This member carries the left side of a robot's frame forward and inward to its narrower nose. Datum: the centre of the top rail's front end, a 20 mm square S235 tube cut square across the robot.

The nose tube's rear face is parallel to that end, 143.9 mm ahead. The joint's centre there lies 61.1 mm farther inboard, so the line runs in at 23°. Both neighbours are at the same height.

The deck lies 1.5 mm above. A hatch screw in its M5 nut hangs from it on this member's centre line, 19.5 mm ahead of the datum. It reaches 6.3 mm below the member's top and is 7 mm thick, more at the nut's folded collar.

When the front wheel hits a bump in reverse, 300 N pushes up at its axle, 209 mm ahead. 200 a year, used outdoors.

Both joint faces stand square to the robot while the rail runs at 23°, so both ends are cut 23° off square and parallel to each other. The saw is set once. Along its centre line the rail is 156.3 mm long.

It is S235 tube, 20 × 20 × 1.2 mm, to weld to neighbours of the same size. At the rear joint the bump gives 300 N × 209 mm = 63 N m, or 125 MPa on 500 mm³.

The hanging hatch screw needs room, so the upper wall has a 12 mm hole 21.1 mm along the rail. That is the weak section: about 290 mm³ is left, and 300 N × 189 mm gives 196 MPa. The steel yields at 235. Only the one wall is drilled, because the screw ends well above the lower one.

CAD program (CadQuery, mm):

```python
"""Left nose rail."""

from math import cos, radians, tan
import cadquery as cq

NUT_ROOM = 12
DECK_KNEE = 358
DECK_Y = 192
TAPER = 23
TUBE, TUBE_WALL = 20, 1.2
RAIL_Y = 173
NOSE_X = 508
RAIL_KNEE = DECK_KNEE - (DECK_Y - RAIL_Y) * tan(radians(TAPER / 2))
HATCH_SCREW_S = 25

NOSE_RAIL_L = (NOSE_X - TUBE / 2 - RAIL_KNEE) / cos(radians(TAPER))
NOSE_RAIL_HOLE = HATCH_SCREW_S - (DECK_Y - RAIL_Y) * tan(radians(TAPER / 2))


def bar(size, radius):
    """A square bar along x with rounded edges, a tube width too long at each end."""
    return (
        cq.Workplane("YZ", origin=(-TUBE, 0, 0))
        .rect(size, size)
        .extrude(NOSE_RAIL_L + 2 * TUBE)
        .edges("|X")
        .fillet(radius)
    )


mitre = TUBE * tan(radians(TAPER))
mitred = (
    cq.Workplane("XY")
    .polyline([(mitre, -TUBE), (NOSE_RAIL_L + mitre, -TUBE), (NOSE_RAIL_L - mitre, TUBE), (-mitre, TUBE)])
    .close()
    .extrude(TUBE, both=True)
)
nut_hole = cq.Workplane("XY").center(NOSE_RAIL_HOLE, 0).circle(NUT_ROOM / 2).extrude(TUBE)

result = (
    bar(TUBE, 2 * TUBE_WALL)
    .cut(bar(TUBE - 2 * TUBE_WALL, TUBE_WALL))
    .intersect(mitred)
    .cut(nut_hole)
)
```
